- Job: the part of a levelling foot that fingers turn and that stands on the bench, under a laboratory balance of up to 4 kg.
- Datum: bench surface, on the foot's axis.
- It carries a standard M6 × 20 hexagon screw, pointing up. The head is 10 across flats and 4 high; its shank side lies 8.5 mm above the bench. Screw and wheel must turn as one for good.
- The screw runs in a tapped boss whose lower face is 16 mm above the bench when the balance stands level. From there the foot must still screw in by at least 3 mm.
- Below that boss, nothing else comes within 25 mm of the axis.
- Load: up to 20 N down, while being turned against about 25 N mm.
- Surroundings: flour dust, wet cloths, ethanol.
- 6,000 a year.

Screw and wheel must never slip, so I mould the wheel round the screw in PA6-GF30. The hexagon head lies buried in the sole, with 4.5 mm of plastic under it and 4 mm over it.

The rim is 49 mm across, just inside the free radius of 25. At that radius 25 N mm takes only 1 N of finger force. Sixteen scallops give grip; they stop 1.5 mm above the rim's lower face.

The wheel's top is at 12.5 mm, which leaves 3.5 mm of inward travel below the boss. A recess from above leaves a 2.5 mm web, so the disc has no thick mass to sink.

The sole tapers to 14.5 mm, and a 4 mm radius leaves a flat about 7 mm across. Friction there acts on a short lever, so the foot turns easily under load.

The part in CadQuery (millimetres):

```python
"""Foot wheel."""

import math
import cadquery as cq

WALL, DRAFT = 2.5, 1


def tan(degrees):
    return math.tan(math.radians(degrees))


WHEEL_D, WHEEL_Z, WHEEL_TOP, SCALLOPS = 49, 7.5, 12.5, 16
STUD_Z = 8.5
STUD_L = 20


def pegs(spots, d, z0, z1, draft=DRAFT):
    """Round bosses or cored holes, d across at z0 and narrowing toward z1."""
    length = abs(z1 - z0)
    peg = cq.Solid.makeCone(
        d / 2,
        d / 2 - length * tan(draft),
        length,
        cq.Vector(0, 0, z0),
        cq.Vector(0, 0, 1 if z1 > z0 else -1),
    )
    return cq.Workplane("XY").pushPoints(spots).eachpoint(lambda loc: peg.moved(loc), True)


def round_roots(body, d, z, r=0.8):
    """Fillet where a central boss stands free on a wall at height z."""
    reach = d / 2 + 0.5
    root = cq.selectors.BoxSelector(
        (-reach, -reach, z - 0.1), (reach, reach, z + 0.1), boundingbox=True
    )
    return body.edges(root).fillet(r)


def make_foot_stud():
    head = (
        cq.Workplane("XY", origin=(0, 0, STUD_Z))
        .polygon(6, 10 / math.cos(math.radians(30)))
        .extrude(-4)
    )
    shank = cq.Workplane("XY", origin=(0, 0, STUD_Z)).circle(3).extrude(STUD_L)
    return head.union(shank)


scallop_r = WHEEL_D / 2 + 1.8
scallop_spots = [
    (
        scallop_r * math.cos(2 * math.pi * i / SCALLOPS),
        scallop_r * math.sin(2 * math.pi * i / SCALLOPS),
    )
    for i in range(SCALLOPS)
]

wheel = pegs([(0, 0)], WHEEL_D, WHEEL_Z, WHEEL_TOP).faces(">Z").edges().fillet(1)
wheel = wheel.cut(pegs([(0, 0)], WHEEL_D - 8, WHEEL_TOP, WHEEL_Z + WALL, 3))
wheel = wheel.cut(pegs(scallop_spots, 7, WHEEL_TOP + 1, WHEEL_Z + 1.5))

wheel = wheel.union(pegs([(0, 0)], 16, WHEEL_Z + 1, 0, 5))  # sole
wheel = round_roots(wheel, 16, WHEEL_Z)
wheel = wheel.faces("<Z").edges().fillet(4)

wheel = wheel.union(pegs([(0, 0)], 14, WHEEL_Z, WHEEL_TOP, 8))
wheel = round_roots(wheel, 14, WHEEL_Z + WALL)

result = wheel.cut(make_foot_stud())
```
